- Seats a drone's lift motor on the end of a round arm. Datum: the arm's axis (x), z toward the rotor.
- Arm: carbon tube, 50 mm. Two separate caps, each 14 mm wide, close round it from below at x = ±27, with M5 screws at y = ±34.
- Motor foot: flat, 92 mm across, at z = 34, with four M6 threads at x ±14.2, y ±34.2. Its bore is 47 mm.
- A 6005 bearing in that bore has its lower face at z = 37. This part must hold its outer ring firmly against a stop above, through a spacer and a second 6005.
- A 30 mm disc turns with the shaft and reaches down to z = 30.5.
- Fairing halves sit on both sides at y = ±41, with M4 screws at x = 0 and 24, z = 26.
- Thrust 610 N, motor torque up to 43 N m. Outdoors; 400 a year.

Bearing, foot and tube must line up, so all their seats are cut in one block of 6061, 68 x 82 mm. At 400 a year milling needs no tool beyond fixtures.

The lower half is a 50 mm seat. The block stops 0.5 mm above the arm's axis, so the caps grip the tube before they meet it. Between the two cap lands the underside is cut up to z = 20. That saves weight and gives the M6 heads a flat seat with 14 mm of grip.

On top a 46.9 mm pilot centres the motor. It rises to z = 36.8, which is 0.2 mm short of the bearing's nominal face, and steel shim rings of 41.5 x 46.5 mm make up the rest. A bare pilot 0.04 mm higher than that face wouldn't surely clamp the outer ring: each 6005 may be 0.12 mm narrower than its nominal 12 mm, so two can leave a gap of 0.24 - 0.04 = 0.20 mm. Before the saddle goes on, each motor is measured from foot to ring and each pilot for its height, and shim rings are laid on the pilot until pilot and shims are 0.03 to 0.06 mm taller than that depth. For bearings from full to least width that takes 0.23 to 0.50 mm of shims, made up in steps of 0.025 mm from rings 0.1, 0.125, 0.15 and 0.2 mm thick. Tightening the foot then clamps the ring.

The turning disc runs in a 41 mm recess down to z = 28.5, 2 mm below it. That still leaves 3.5 mm of metal over the tube. M5 threads 12 mm deep take the caps, and M4 threads 9 mm deep the fairings.

The model, in CadQuery:

```python
"""Motor saddle."""

import math
import cadquery as cq

PITCH = {3: 0.5, 4: 0.7, 5: 0.8, 6: 1.0, 8: 1.25}
CLEAR = {3: 3.4, 4: 4.5, 5: 5.5, 6: 6.6, 8: 9.0}
TUBE_D = 50
CLAMP_GAP = 0.5
SADDLE_X = 34
SADDLE_Y = 41
SADDLE_TOP = 34
SADDLE_UNDER = 20
CAP_W = 14
CAP_Y = 34
CAP_X = SADDLE_X - CAP_W / 2
SADDLE_THREADS = (12, 9)
FOOT_CIRCLE = 74
FOOT_SCREWS = [(sx * FOOT_CIRCLE / 2 * math.sin(math.radians(22.5)), sy * FOOT_CIRCLE / 2 * math.cos(math.radians(22.5)))
               for sx in (-1, 1) for sy in (-1, 1)]
FAIRING_SCREWS = [(0, 26), (24, 26)]
BEARING_D = 47
BEARING_Z = 37
SHIM_ROOM = 0.2  # below the bearing's nominal face, for shim rings fitted to each motor
HUB_LIP_D = 41
RETAINER_ROOM = 8.5
SIDES = (-1, 1)


def tapped(workplane, d, depth, spots):
    """Blind threads, drilled three pitches deeper."""
    return (
        workplane
        .pushPoints(spots).circle(d / 2).extrude(depth)
        .pushPoints(spots).circle((d - PITCH[d]) / 2).extrude(depth + 3 * PITCH[d])
    )


saddle = (
    cq.Workplane("XY", origin=(0, 0, CLAMP_GAP))
    .box(2 * SADDLE_X, 2 * SADDLE_Y, SADDLE_TOP - CLAMP_GAP, centered=(True, True, False))
    .edges("|Z").fillet(3)
    # pilot, which carries the shim rings
    .faces(">Z").workplane(origin=(0, 0, 0))
    .circle((BEARING_D - 0.08) / 2).extrude(BEARING_Z - SHIM_ROOM - SADDLE_TOP)
    .faces(">Z").workplane(origin=(0, 0, 0))
    .hole(HUB_LIP_D, RETAINER_ROOM - SHIM_ROOM)
    .pushPoints(FOOT_SCREWS).hole(CLEAR[6])
)

tube = cq.Workplane("YZ").circle(TUBE_D / 2).extrude(SADDLE_X, both=True)
under = cq.Workplane("XY").box(
    2 * (SADDLE_X - CAP_W), 2 * SADDLE_Y, SADDLE_UNDER, centered=(True, True, False)
)
cap_threads = tapped(
    cq.Workplane("XY", origin=(0, 0, CLAMP_GAP)), 5, SADDLE_THREADS[0],
    [(sx * CAP_X, sy * CAP_Y) for sx in SIDES for sy in SIDES],
)
fairing_threads = tapped(
    cq.Workplane("XZ", origin=(0, SADDLE_Y, 0)), 4, SADDLE_THREADS[1], FAIRING_SCREWS
)

result = (
    saddle
    .cut(tube)
    .cut(under)
    .cut(cap_threads)
    .cut(fairing_threads)
    .cut(fairing_threads.mirror("XZ"))
)
```
